We need the inner end wall that carries a servo motor's rear bearing and its encoder. Zero is the housing's rear face, plus is rearward; angles run from the right side (0°) to the top (90°), seen from behind.

- Housing: bore 60.5 mm, 12 mm deep. A 2 mm pin at −9 mm, 270°, reaches in to radius 28.75 and sets the angle.
- Bearing: 26 mm outside, from −12 to −4 mm, free to slide, with a spring washer needing 1.5 mm behind it.
- Encoder: a 10 mm spindle through the middle; M3 screws at radius 23, 0° and 180°, seated at +6 mm.
- Earth: an M3 screw at radius 22, 315°, seated at +3 mm.
- Plugs, pushed through at radius 21: 12.8 × 4.4 mm at 52.5° and 7 × 4.4 mm at 135°. Their sockets end at −4.4 mm.
- Cover and gasket: centred on a neck for a 57.5 mm bore, up to +6 mm.

Loads are 100 N radial and 50 N axial. Yearly need: 10,000.

The bearing pocket must run true to the housing, so I turn pocket and rim in one chucking. The neck is turned too, from the other side; web, windows and the pin's slot stay as cast. That suits pressure die-cast A380: a 3 mm web, a rim, a hub and three bosses that run into the neck.

The web ends at −3 mm, 1.4 mm clear of the sockets. Its windows leave 0.6 mm along each side of a plug and 0.35 mm at its corners. The pocket has 0.01 mm of play so that the bearing slides, and runs on to −2.5 mm for the spring washer. Behind it the hub is open at 18 mm.

The housing is thin here, so only the rim's last 3.8 mm is tight, by 0.05 mm; the rest has 0.05 mm of play. The slot for the pin narrows from a wide mouth to 2.2 mm. It meets the pin 4 mm before the shield is home, just before the tight band bites, so the shield still turns freely while its mouth is set over the pin. The taper then turns it by up to 0.6 mm at the rim as it is pressed home, and leaves 0.2 mm either way. The rim stops 0.05 mm below the housing's face and cannot hold the cover off.

The part in CadQuery (millimetres):

```python
"""Rear shield."""

import math
import cadquery as cq

FLANGE_T = 9
HOUSING_L = 124
JOINT = FLANGE_T + HOUSING_L  # from the motor's mounting face back to the housing's rear face, where this part has z = 0
M3 = 3
SLIP = 0.05
LEAD_IN = 0.5
STOCK = 0.4
SPIGOT_D = 57.5
SHIELD_D = 60.5
SHIELD_FIT = 0.05
PIN_D = 2
PIN_SLOT = 2.2
SHIELD_PIN = JOINT - 9
TEETH, FIRST_TOOTH = 12, 30
PITCH = 360 / TEETH
NTC_ANGLE = 135
TAIL_ANGLES = [k * PITCH + side * PITCH / 4 for k in range(TEETH) for side in (-1, 1)]
WAY_R, POWER_ANGLE = 21, FIRST_TOOTH + TAIL_ANGLES[2]
POWER_W = 12.8
SENSOR_W = 7
PLUG_T = 4.4
WINDOW_PLAY = 0.6
REAR_BEARING, REAR_AT = (10, 15.1, 26, 8, 0.4), JOINT - 12  # 6000
REAR_PLAY, POCKET_LEAD, WAVE_GAP = 0.01, 1, 1.5
RIM_L = 12
RIM_BORE = 52
RIM_SUNK = 0.05
RIM_BAND = 3.8
NECK_L, WEB_T, HUB_D, HUB_L, HUB_BORE = 6, 3, 32.6, 13, 18
BOSS_D, BOSS_TO, EAR_R, EARTH_R, EARTH_ANGLE, EARTH_H = 7, 24.5, 23, 22, 315, 3


def polar(r, angle):
    return r * math.cos(math.radians(angle)), r * math.sin(math.radians(angle))


def turned(profile):
    """Revolves an outline of (radius, z) about z."""
    return cq.Workplane("XZ").polyline(profile).close().revolve(360, (0, 0, 0), (0, 1, 0))


def rims(part, z, beyond=10):
    """The round edges at that height whose radius is larger than beyond."""
    return [e for e in part.edges("%CIRCLE").vals() if abs(e.Center().z - z) < 0.01 and e.radius() > beyond]


POCKET_END = REAR_AT + REAR_BEARING[3] + WAVE_GAP - JOINT
PILOT_R, BAND_R, POCKET_SEAT = (SHIELD_D - SLIP) / 2, (SHIELD_D + SHIELD_FIT) / 2, (REAR_BEARING[2] + REAR_PLAY) / 2
SHIELD_OUTSIDE = [(PILOT_R - 0.15, -RIM_L), (PILOT_R, LEAD_IN - RIM_L), (PILOT_R, -RIM_BAND - LEAD_IN), (BAND_R, -RIM_BAND), (BAND_R, -RIM_SUNK)]
SHIELD_NECK = [((SPIGOT_D - SLIP) / 2, -RIM_SUNK), ((SPIGOT_D - SLIP) / 2, NECK_L - LEAD_IN), ((SPIGOT_D - SLIP) / 2 - LEAD_IN, NECK_L)]
SHIELD_SEAT = [(HUB_BORE / 2, POCKET_END), (POCKET_SEAT, POCKET_END), (POCKET_SEAT, POCKET_LEAD - HUB_L), (POCKET_SEAT + LEAD_IN, -HUB_L)]
EAR_SCREWS, EARTH_SCREW = [(EAR_R, 0), (-EAR_R, 0)], polar(EARTH_R, EARTH_ANGLE)


def shield_casting():
    """The rear shield as it leaves the die, parted at the back of its web"""
    rim, neck, bore, seat = SHIELD_D / 2 + STOCK, SPIGOT_D / 2 + STOCK, RIM_BORE / 2, REAR_BEARING[2] / 2 - 0.3
    casting = turned([
        (HUB_BORE / 2 - 0.6, 0), (HUB_BORE / 2 - 0.3, POCKET_END - STOCK), (seat - 0.5, POCKET_END - STOCK), (seat, -HUB_L - STOCK),
        (HUB_D / 2 - 0.55, -HUB_L - STOCK), (HUB_D / 2, -WEB_T), (bore, -WEB_T), (bore + 0.6, -RIM_L - STOCK), (rim, -RIM_L - STOCK), (rim + 0.35, 0),
        (rim + 0.25, STOCK), (neck + 0.25, STOCK), (neck, NECK_L + STOCK), (bore, NECK_L + STOCK), (bore - 0.4, 0),
    ])
    casting = casting.newObject([*rims(casting, -WEB_T), *rims(casting, POCKET_END - STOCK)]).fillet(1)

    for r, angles, height, taper in ((EAR_R, (0, 180), NECK_L + STOCK, 4), (EARTH_R, (EARTH_ANGLE,), EARTH_H, 5)):
        bosses = (  # bosses that run into the neck
            cq.Workplane("XY")
            .pushPoints([polar((r + BOSS_TO) / 2, angle) for angle in angles])
            .slot2D(BOSS_TO - r + BOSS_D, BOSS_D, angles[0])
            .extrude(height, taper=taper)
        )
        casting = casting.union(bosses)
    web = casting.faces("|Z").filter(lambda f: abs(f.Center().z) < 0.01).val()
    casting = casting.newObject(web.outerWire().Edges()).fillet(0.6)

    # windows for the power plug and the thermistor's plug
    draft = 5.5
    flare = WEB_T * math.tan(math.radians(draft))
    for angle, width in ((POWER_ANGLE, POWER_W), (NTC_ANGLE, SENSOR_W)):
        window = (
            cq.Workplane("XY", origin=(WAY_R, 0, -WEB_T))
            .sketch()
            .rect(PLUG_T + 2 * (WINDOW_PLAY + flare), width + 2 * (WINDOW_PLAY + flare))
            .vertices()
            .fillet(1.2 + flare)
            .finalize()
            .extrude(WEB_T, taper=draft)
            .rotate((0, 0, 0), (0, 0, 1), angle)
        )
        casting = casting.cut(window)

    slot_end, mouth = SHIELD_PIN + PIN_D / 2 + 0.3 - JOINT, PIN_SLOT / 2 + 0.4
    slot = (  # the slot that drops over the housing's pin before the band bites
        cq.Workplane("XZ", origin=(0, -WAY_R, 0))
        .polyline([(-mouth, -HUB_L), (mouth, -HUB_L), (PIN_SLOT / 2, slot_end), (-PIN_SLOT / 2, slot_end)])
        .close()
        .extrude(SHIELD_D - WAY_R)
    )
    return casting.cut(slot)


shield = (
    shield_casting()
    .intersect(turned([*SHIELD_OUTSIDE, *SHIELD_NECK, (HUB_BORE / 2, NECK_L), *SHIELD_SEAT, (WAY_R, -HUB_L), (WAY_R, -RIM_L)]))
    .faces(">Z")
    .workplane(origin=(0, 0, 0))
    .pushPoints([*EAR_SCREWS, EARTH_SCREW])
    .hole(M3)
)

result = shield
```
